We need the widening middle section of a diffusion pump's vacuum body. Oil vapour from the top jet condenses on its inside and must run down to the boiler.

Heights are from the pump's underside. At 175 it meets the lower tube, 76.1 mm outside with a 73.1 mm mouth. At 283.5 it meets the shoulder, 127 mm outside and 124 inside. Between 258 and 277 a copper cooling block and the three arms of a baffle ring bear on the inside, and both are cut to a 124 mm bore. A 6 mm water tube crosses the wall twice at height 270, in two parallel runs 17 mm apart, set evenly about a radial line. More 6 mm water tube is wound round the outside and brazed on in a vacuum furnace.

A 69 mm baffle disc hangs on the axis near the top. The passage round it should be well above the inlet's 3,850 mm². Outside is at 1 bar, inside is vacuum. We build 400 pumps a year, one in each.

A round shell that widens from 76 to 127 mm, at 400 a year, suits spinning: one simple former and no press tool. The sheet is 1.5 mm 304L, because the part is welded and then cools slowly in the brazing furnace.

The wall leans out at 19.5° from the vertical, so oil runs down it. A 40 mm outside radius blends it into the bulge, and gives the water tube a smooth curve to follow. The straight cylinder starts at about 254 mm, below the baffle ring and the copper block, so both meet a true 124 mm bore.

Round the disc the bulge leaves π(62² − 34.5²) = 8,300 mm², about twice the inlet. Taken as a long cylinder, it collapses at 2E/(1 − ν²) × (1.5/127)³ = 0.7 MPa, seven times the load.

The two 6.1 mm water holes are cut after spinning. They leave 0.05 mm a side for braze.

The part in CadQuery (millimetres):

```python
"""Cone."""

import math

import cadquery as cq

BRAZE_GAP = 0.05
WALL = 1.5
BULGE_R, SEAM_Z = 63.5, 283.5
CONE_Z, BULGE_Z, BULGE_BLEND = 175, 247, 40
TUBE_D = 76.1
TUBE_R = TUBE_D / 2
PIPE_D = 6
PORT_Z = 270
PORT_PITCH = 17
SLEEVE_BORE = PIPE_D + 2 * BRAZE_GAP

CONE_SLOPE = (BULGE_R - TUBE_R) / (BULGE_Z - CONE_Z)
CONE_ANGLE = math.atan(CONE_SLOPE)
BLEND_Z = BULGE_Z + BULGE_BLEND * math.tan(CONE_ANGLE / 2)


def blend_point(radius, angle):
    """A point (r, z) on the bulge's blend, at an angle below its centre."""
    return (
        BULGE_R - BULGE_BLEND + radius * math.cos(angle),
        BLEND_Z - radius * math.sin(angle),
    )


INNER_BLEND = BULGE_BLEND - WALL

shell = (
    cq.Workplane("XZ")
    .moveTo(TUBE_R, CONE_Z)
    .lineTo(*blend_point(BULGE_BLEND, CONE_ANGLE))
    .threePointArc(blend_point(BULGE_BLEND, CONE_ANGLE / 2), blend_point(BULGE_BLEND, 0))
    .lineTo(BULGE_R, SEAM_Z)
    .lineTo(BULGE_R - WALL, SEAM_Z)
    .lineTo(*blend_point(INNER_BLEND, 0))
    .threePointArc(blend_point(INNER_BLEND, CONE_ANGLE / 2), blend_point(INNER_BLEND, CONE_ANGLE))
    .lineTo(TUBE_R - WALL / math.cos(CONE_ANGLE), CONE_Z)
    .close()
    .revolve(360, (0, 0, 0), (0, 1, 0))
)

ports = (
    cq.Workplane("YZ")
    .pushPoints([(-PORT_PITCH / 2, PORT_Z), (PORT_PITCH / 2, PORT_Z)])
    .circle(SLEEVE_BORE / 2)
    .extrude(BULGE_R)
)

result = shell.cut(ports)
```
